Design the upper finger rest of a spinner toy. It stands still while the body turns beneath it. Datum: the upper face of the pivot bearing's inner ring, on the spin axis.

The inner ring is 12.5 mm across and 7 mm long, with an 8 mm bore (7.992 to 8.000) and 0.3 mm bore chamfers. The bearing's outer ring and the body turn flush with the datum; the body's opening is at least 21.80 mm across. The body may slip upward in a drop and must not catch the cap.

A second cap comes from below and is held by yours. Its shoulder stops on the ring's lower face. Its pin is 5.4 mm across, reaches 6 mm up from that face, and has six ribs, 5.78 mm across, over the first 2 mm.

The finger face must be at least 18 mm across and at most 3.5 mm above the datum. It takes a 100 N pinch, spread out, and 10 N at its edge without rubbing. A fingernail, 45 N, must free the cap once the second cap is out. Quantity: 500,000 a year.

The pinch has to reach the inner ring and nothing else. So a 2 mm disc stands on a shoulder 0.6 mm high and 11.2 mm across, inside the ring's 12.5 mm. The shoulder is six ribs, not a solid pad, so that the finger face doesn't sink. About 8.4 mm² of them meets the ring: 12 MPa at 100 N, well under the yield of ABS, which I injection mould.

The disc is 21.5 mm across, so a slipped body passes round it.

A hollow stem enters the bore. Its wall is 7.8 mm across halfway down, clear of the ring, and only three short ribs at its root grip, 8.15 mm across. Once the other cap is out, I estimate 15 to 23 N to pull it, within a fingernail's reach.

The stem ends 0.5 mm short of the ring's lower face, so the other shoulder seats first. Its socket widens to 5.66 mm at the mouth, where it grips the pin's ribs, and its floor clears the pin's tip by 1.6 mm.

CAD program (FreeCAD, mm):

```python
"""Socket cap. The upper cap: its stem is pressed into the centre bearing."""

import math

import FreeCAD as App
import Part
from FreeCAD import Vector

BEARING_BORE = 8
BEARING_W = 7
DRAFT = 1  # degrees
FIT_DRAFT = 0.6  # degrees, on the walls of stem and socket
ROOT_R = 0.5  # in inside corners
LEAD_IN = 0.3  # on stem and socket
CRUSH_R = 0.2
CRUSH_RAMP = 0.5  # the lead-in beyond a rib's gripping length
CAP_D = 21.5
CAP_T = 2
CAP_EDGE = 0.15  # chamfer
SHOULDER_D = 11.2  # bears on the inner ring only
SHOULDER_RIBS = 6
SHOULDER_RIB_W = 1.2
SHOULDER_H = 0.6  # keeps the disc clear of all that turns
CAP_PLAY = 0.2  # on the diameter, between the walls of each fit
STEM_D = BEARING_BORE - CAP_PLAY  # in the 608 bore
STEM_L = 6.5  # ends short of the other cap
STEM_GRIP = 0.15  # on the diameter over the ribs, light enough for a fingernail to free it
STEM_RIBS = 3  # at its root, like those of the pin, so the two fits lie at opposite ends of the bearing
STEM_RIB_L = 1.5
SOCKET_D = 5.6
GAUGE_Z = -BEARING_W / 2  # stem, socket and pin have their sizes halfway through the bearing


def crush_rib(length):
    """A round rib that hangs from z = 0 and ends in a ramp."""
    down = Vector(0, 0, -1)
    grip = Part.makeCylinder(CRUSH_R, length, Vector(0, 0, 0), down)
    ramp = Part.makeCone(CRUSH_R, CRUSH_R / 3, CRUSH_RAMP, Vector(0, 0, -length), down)
    return grip.fuse(ramp)


def circles_at(shape, z):
    """The circular edges centred at height z."""
    return [
        e for e in shape.Edges
        if isinstance(e.Curve, Part.Circle) and abs(e.Curve.Center.z - z) < 1e-4
    ]


def polar_array(shape, count):
    """Copies of a shape, evenly spaced about the z axis."""
    return [
        shape.rotated(Vector(0, 0, 0), Vector(0, 0, 1), i * 360 / count)
        for i in range(count)
    ]


outer_d = STEM_D
inner_d = SOCKET_D
length = STEM_L
crest_d = BEARING_BORE + STEM_GRIP
ribs = STEM_RIBS
rib_l = STEM_RIB_L

rib = crush_rib(rib_l)

# Stem and disc, with drafted walls
root_draft = (SHOULDER_H - GAUGE_Z) * math.tan(math.radians(FIT_DRAFT))
tip_draft = (GAUGE_Z + length) * math.tan(math.radians(FIT_DRAFT))
disc_draft = CAP_T * math.tan(math.radians(DRAFT))
tip = Vector(0, 0, -length)
stem = Part.makeCone(outer_d / 2 - tip_draft, outer_d / 2 + root_draft, length + SHOULDER_H, tip)
socket = Part.makeCone(inner_d / 2 + tip_draft, inner_d / 2 - root_draft, length + SHOULDER_H, tip)
disc = Part.makeCone(CAP_D / 2, CAP_D / 2 - disc_draft, CAP_T, Vector(0, 0, SHOULDER_H))
cap = disc.fuse(stem.cut(socket))
cap = cap.makeChamfer(LEAD_IN, circles_at(cap, -length))
cap = cap.makeChamfer(CAP_EDGE, circles_at(cap, SHOULDER_H + CAP_T))
cap = cap.makeFillet(
    ROOT_R,
    [e for e in circles_at(cap, SHOULDER_H) if e.Curve.Radius < SHOULDER_D / 2],
)

# Shoulder, ribbed so that the finger face doesn't sink
x0 = (outer_d + inner_d) / 4  # within the wall of the stem
x1 = SHOULDER_D / 2 - SHOULDER_RIB_W / 2
y = SHOULDER_RIB_W / 2
outline = Part.Wire([
    Part.LineSegment(Vector(x0, -y, 0), Vector(x1, -y, 0)).toShape(),
    Part.Arc(Vector(x1, -y, 0), Vector(SHOULDER_D / 2, 0, 0), Vector(x1, y, 0)).toShape(),
    Part.LineSegment(Vector(x1, y, 0), Vector(x0, y, 0)).toShape(),
    Part.LineSegment(Vector(x0, y, 0), Vector(x0, -y, 0)).toShape(),
])
shoulder_rib = Part.Face(outline).extrude(Vector(0, 0, SHOULDER_H))
cap = cap.multiFuse(polar_array(shoulder_rib, SHOULDER_RIBS))

# Crush ribs, each from a rib of the shoulder
rib = rib.translated(Vector(crest_d / 2 - CRUSH_R, 0, 0))
cap = cap.multiFuse(polar_array(rib, ribs))

result = cap.removeSplitter()
Part.show(result)
```
